Close the lower end of a small air cylinder with a cap that a dealer can take out to change seals. Datum: the cap's outer face, which rests on a DIN 472 18 × 1 circlip; Z points into the cylinder.

The cap goes in through an 18 H9 recess. The bore is 18.4 across at the circlip. From z 0.1 it narrows by a 20 degree ramp to 17, reached at z 2. Seal there with a 14 × 1.5 O-ring. Only the outer face can be reached, and an 18 mm mounting spigot comes within 0.5 mm of the circlip.

At rest the piston, 15.8 across, stands on the cap with its underside at z 7.5. A rod end and circlip hang 2 mm below it, within 11.2 across. Air enters from the side through a 0.5 mm hole at z 6 and must reach the whole piston. Pressure is 8 bar at most, at 65 °C with oil mist. 1,500 a year.

Air pushes the cap onto its circlip with 0.8 × 227 = 182 N, a light load for aluminium. It is turned from bar.

A 17.9 mm flange bears on the circlip, and a cone above it stops on the bore's ramp, so the cap cannot slip inward. The body is 16.94 mm. Its groove is 14.6 mm at the floor, which leaves 1.2 mm for the 1.5 mm cord: 20% squeeze.

The disc is 5.2 mm thick. A rim on top, 14.4 outside and 12 inside, rises 2.3 mm to carry the piston and leaves 0.3 mm under the rod's end. Two notches, 3 wide and 1.5 deep, let air through the rim, so it acts on the middle of the piston from the start.

For removal there is a blind M3 thread in the outer face. Its drill point stops about 0.9 mm short of the pressure side, and nothing stands out toward the spigot.

The model, in build123d:

```python
"""End cap. Its flange bears on the circlip, and its cone stops on the body's ramp."""

import math
from build123d import *

LEAD_IN = 0.3
BREAK = 0.2
RAMP = 20  # degrees, of the bore's ramp and of the cone that stops on it
DRILL_POINT = 140
RECESS_D = 18  # 18 H9 centring recess, wider than the cap's O-ring
CAP_BORE = 17
CAP_D, CAP_T, CAP_FLANGE_D, CAP_FLANGE_H = CAP_BORE - 0.06, 5.2, RECESS_D - 0.1, 0.5  # 0.3 of end play between circlip and ramp
CAP_GROOVE_D, CAP_GROOVE_W, CAP_GROOVE_Z = 14.6, 2, 2.4  # groove for a 14 x 1.5 O-ring
PULLER_D, PULLER_PITCH, PULLER_THREAD, PULLER_DRILL = 3, 0.5, 3, 3.8  # a blind M3 thread draws the cap for a seal change
STOP_OD, STOP_ID, STOP_H, NOTCH_W, NOTCH_H = 14.4, 12, 2.3, 3, 1.5  # the cap's notched rim that the piston rests on
ON_BASE = (Align.CENTER, Align.CENTER, Align.MIN)


def point_length(d):
    """Length of a drill's point."""
    return d / 2 / math.tan(math.radians(DRILL_POINT / 2))


def ramp_length(step, angle=RAMP):
    """Length of a lead-in that changes the radius by step."""
    return step / math.tan(math.radians(angle))


def turned(outline):
    """A solid of revolution about Z from (radius, z) corners."""
    with BuildPart(mode=Mode.PRIVATE) as solid:
        with BuildSketch(Plane.XZ):
            Polygon(*outline, align=None)
        revolve(axis=Axis.Z)
    return solid.part


def tapped_hole(d, pitch, thread, drilled, flat=False):
    """A blind tapped hole with its countersink and its drill point or flat floor, from z = 0 down."""
    core = d - pitch
    return turned([(0, 0), (d / 2 + BREAK, 0), (d / 2, -BREAK), (d / 2, -thread), (core / 2, -thread),
                   (core / 2, -drilled), (0, -drilled - (0 if flat else point_length(core)))])


rim, flange, groove, groove_top = CAP_D / 2, CAP_FLANGE_D / 2, CAP_GROOVE_D / 2, CAP_GROOVE_Z + CAP_GROOVE_W
with BuildPart() as cap:
    add(turned([(0, 0), (flange - BREAK, 0), (flange, BREAK), (flange, CAP_FLANGE_H), (rim, CAP_FLANGE_H + ramp_length(flange - rim)),
                (rim, CAP_GROOVE_Z), (groove, CAP_GROOVE_Z), (groove, groove_top), (rim, groove_top),
                (rim, CAP_T - BREAK), (rim - BREAK, CAP_T), (STOP_OD / 2, CAP_T),
                (STOP_OD / 2, CAP_T + STOP_H - LEAD_IN), (STOP_OD / 2 - LEAD_IN, CAP_T + STOP_H), (0, CAP_T + STOP_H)]))
    with Locations(Rot(180, 0, 0)):
        add(tapped_hole(PULLER_D, PULLER_PITCH, PULLER_THREAD, PULLER_DRILL), mode=Mode.SUBTRACT)
    # Room for the rod's end, and notches that let the air under the whole piston
    with Locations((0, 0, CAP_T)):
        Cylinder(STOP_ID / 2, STOP_H, align=ON_BASE, mode=Mode.SUBTRACT)
    with Locations((0, 0, CAP_T + STOP_H - NOTCH_H)):
        Box(CAP_D, NOTCH_W, NOTCH_H, align=ON_BASE, mode=Mode.SUBTRACT)

result = cap.part
```
